Two of these ribs, 24 mm either side of the centre plane, hold a drone's wing down on its fuselage; that makes 60 a year. The wing has a 305 mm chord, is about 32 mm deep, and has 0.8 mm skins. Measured aft of the leading edge and above the chord line, a 20 mm square spar passes at 108 and 5.6 mm, a 10 mm tube at 205 and 4.5, and a cable with its plug, which needs 17 mm, at 150 and 6. M5 screws go down from above at 60 and 235 mm, into threads that begin 0.7 mm below the wing. They are 30 and 16 mm long, and their heads must stay under the upper skin. A hard landing presses 250 N onto each rib, and a 3 g turn pulls 75 N.

The screws' force must pass through a thin-skinned wing without crushing it. Each screw therefore gets a solid 15 mm post between the skins, joined by an 8 mm thick rib. Posts, rib and curved edges come out in one piece in sintered nylon, which suits 60 a year.

The head seats are sunk from above. They lie 22.5 mm over the wing's underside in front and 8.5 mm behind. That leaves 7.5 mm of each screw below the wing and keeps both heads under the upper skin. The wells are 9.5 mm wide and the screw holes 5.5 mm.

The openings for spar and tube are 0.1 mm larger all round, for a bond line. So this rib ties the skins to both. The cable's hole is 19 mm, 2 mm more than the plug needs. One round hole near the nose saves weight where nothing passes.

The model, in CadQuery:

```python
"""Bolt rib. Hard point for two wing bolts"""

import math
import cadquery as cq

GLUE = 0.1  # bond line
M5_CLEAR = 5.5
CHORD = 305
SKIN = 0.8
CAMBER, THICKNESS = 0.025, 0.1
SPAR_Y = 108
SPAR_Z = 5.6
SPAR = 20
TUBE_Y = 205
TUBE_Z = 4.5
TUBE_D = 10
CABLE_Y, CABLE_Z, CABLE_HOLE = 150, 6, 17  # passes a trunk's plug
BOLT_RIB = 8
WING_BOLTS = ((60, 30), (235, 16))
RIB_END = 285
LIGHTENING_Y = 32


def foil_point(s, side, out):
    """A point at the share s of the chord, that far outside the skin's inner face."""

    def inner(root):
        f = root * root
        half = 5 * THICKNESS * (0.2969 * root - 0.126 * f - 0.3516 * f ** 2 + 0.2843 * f ** 3 - 0.1036 * f ** 4)  # NACA four-digit
        return cq.Vector(SKIN, 0) + cq.Vector(f, CAMBER * f * (1 - f) * (5.6 - 3.2 * f) + side * half) * (CHORD - SKIN)

    along = (inner(s ** 0.5 + 1e-4) - inner(s ** 0.5 - 1e-4)).normalized()
    return inner(s ** 0.5) + cq.Vector(-along.y * (1 - s ** 4), along.x) * (side * out)


def foil_share(y, side, out):
    low, high = 0, 1
    for _ in range(30):
        middle = (low + high) / 2
        low, high = (middle, high) if foil_point(middle, side, out).x < y else (low, middle)
    return high


def foil_z(y, side, out=SKIN):
    return foil_point(foil_share(y, side, out), side, out).y


def foil_points(side, out, to, count=14):
    """The upper or lower curve, from the leading edge to y = to."""
    last = foil_share(to, side, out)
    return [foil_point(last * (k / count) ** 2, side, out) for k in range(count + 1)]


def foil_wire(out, to):
    """A section as a side view."""
    upper, lower = (foil_points(side, out, to) for side in (1, -1))
    parameters = list(range(len(upper)))
    return (
        cq.Workplane("YZ")
        .spline(upper, parameters=parameters)
        .lineTo(lower[-1].x, lower[-1].y)
        .spline(lower, parameters=parameters)
        .wire()
    )


def wing_bolt_seat(y, length):
    return foil_z(y, -1) - 7.5 + length


# Round hole that leaves 3 mm above and below
top, bottom = (foil_z(LIGHTENING_Y, side, 0) for side in (1, -1))

rib = (
    foil_wire(-GLUE, RIB_END)
    .moveTo(SPAR_Y, SPAR_Z)
    .rect(SPAR + 2 * GLUE, SPAR + 2 * GLUE)
    .moveTo(TUBE_Y, TUBE_Z)
    .circle(TUBE_D / 2 + GLUE)
    .moveTo(CABLE_Y, CABLE_Z)
    .circle((CABLE_HOLE + 2) / 2)
    .moveTo(LIGHTENING_Y, (top + bottom) / 2)
    .circle(math.floor(top - bottom - 7) / 2)
    .extrude(BOLT_RIB / 2, both=True)
)

bolts = cq.Workplane("XY", origin=(0, 0, -20)).pushPoints([(0, y) for y, _ in WING_BOLTS])
rib = rib.union(bolts.circle(15 / 2).extrude(60))
rib = rib.intersect(foil_wire(-GLUE / 2, RIB_END + 1).extrude(10, both=True))

for y, length in WING_BOLTS:
    rib = rib.cut(cq.Workplane("XY", origin=(0, y, -20)).circle(M5_CLEAR / 2).extrude(60))
    rib = rib.cut(cq.Workplane("XY", origin=(0, y, wing_bolt_seat(y, length))).circle(9.5 / 2).extrude(30))

result = rib
```
